Ballasts, fuses and a radio router sit on a round deck at the foot of a robot's lamp column. They need a cover that lifts up the column for service. Datum: the column's axis, at the cover's lower edge.
- Below: a light ring's rim, 225 in radius, 0.6 mm lower. The cover must not rest on it.
- Above: a collar, 163.5 in radius at its foot, sits 119.4 up. It carries the cover by six 2.9 mm tapping screws from below, radius 141, every 60° from 30° off the front.
- A plate 121 in radius must pass through the top.
- Inside: aerials reach 54 up at radius 171.
- The router's signal must get out.
- Ultraviolet lamps shine on it from close above; it is wiped wet daily.
- The press for mouldings stops at 420 mm.
- 500 a year.

Radio rules out metal, and the light ring's width rules out the press, so the cover is vacuum-formed from ABS sheet over a raised tool. It is painted, since bare ABS would suffer under the lamps.

The flank runs in a gentle outward curve from radius 223 at the foot to 163.5 at the top, where it meets the collar. It leans at least 15° everywhere, so the part lifts off its tool without sticking and water runs off. The curve also stiffens a wall only 3 mm thick, and it keeps well outside the aerials. Forming stretches the sheet to 1.6 times its area, so a mean wall of 3 mm takes 5 mm sheet. The top touches the tool first and stays thicker than drawn; the flank comes out thinner.

The top is flat for the collar's screw bosses, with six 3.4 mm holes. Its opening is 124 mm in radius, which passes the plate with 3 mm to spare. A router cuts opening, holes and lower edge in one set-up with the cover upside down. That ties the hanging height to the trimmed edge, on which the 0.6 mm gap depends.

CAD program (FreeCAD, mm):

```python
"""Dome."""

import math
import FreeCAD as App
import Part
from FreeCAD import Vector

CLEAR = {3: 3.4, 4: 4.5, 5: 5.5, 6: 6.6}  # clearance holes
WALL = 3
DOME_H = 119.4
DOME_R, DOME_WAIST, DOME_TOP_R = 223, (197, 67), 163.5
DOME_OPEN_R, COLLAR_SCREW_R = 124, 141
TUBES = 6


def sin(a):
    return math.sin(math.radians(a))


def cos(a):
    return math.cos(math.radians(a))


def polar(r, angle):
    """A place at that radius; the angle counts from the front toward +x."""
    return (r * sin(angle), -r * cos(angle))


TUBE_ANGLES = [k * 360 / TUBES for k in range(TUBES)]
RIB_ANGLES = [a + 180 / TUBES for a in TUBE_ANGLES]
COLLAR_BOLTS = [polar(COLLAR_SCREW_R, a) for a in RIB_ANGLES]

flank = Part.Circle(
    Vector(DOME_R, 0, 0),
    Vector(DOME_WAIST[0], 0, DOME_WAIST[1]),
    Vector(DOME_TOP_R, 0, DOME_H),
)


def on_flank(depth, z):
    """The point of the flank at that height, that deep under its outside."""
    c = flank.Center
    return Vector(c.x + math.sqrt((flank.Radius - depth) ** 2 - (z - c.z) ** 2), 0, z)


def dome_form(depth):
    """The dome's outline, that deep under its outside, from the trimmed edge to the opening."""
    up = Vector(0, 0, 1)
    radius = 6 - depth
    center = on_flank(6, DOME_H - 6)
    out = (center - flank.Center).normalize()
    foot = on_flank(depth, 0)
    shoulder = center + out * radius
    middle = center + (out + up).normalize() * radius
    top = center + up * radius
    rim = Vector(DOME_OPEN_R, 0, DOME_H - depth)
    edges = [
        Part.Arc(foot, on_flank(depth, DOME_H / 2), shoulder).toShape(),
        Part.Arc(shoulder, middle, top).toShape(),
        Part.LineSegment(top, rim).toShape(),
    ]
    return edges, foot, rim


outside, outer_foot, outer_rim = dome_form(0)
inside, inner_foot, inner_rim = dome_form(WALL)
opening = Part.LineSegment(outer_rim, inner_rim).toShape()
base = Part.LineSegment(inner_foot, outer_foot).toShape()
side = Part.Face(Part.Wire(outside + [opening] + inside[::-1] + [base]))
dome = side.revolve(Vector(0, 0, 0), Vector(0, 0, 1), 360)

for x, y in COLLAR_BOLTS:
    dome = dome.cut(Part.makeCylinder(CLEAR[3] / 2, 10, Vector(x, y, DOME_H - 5)))

result = dome
Part.show(result)
```
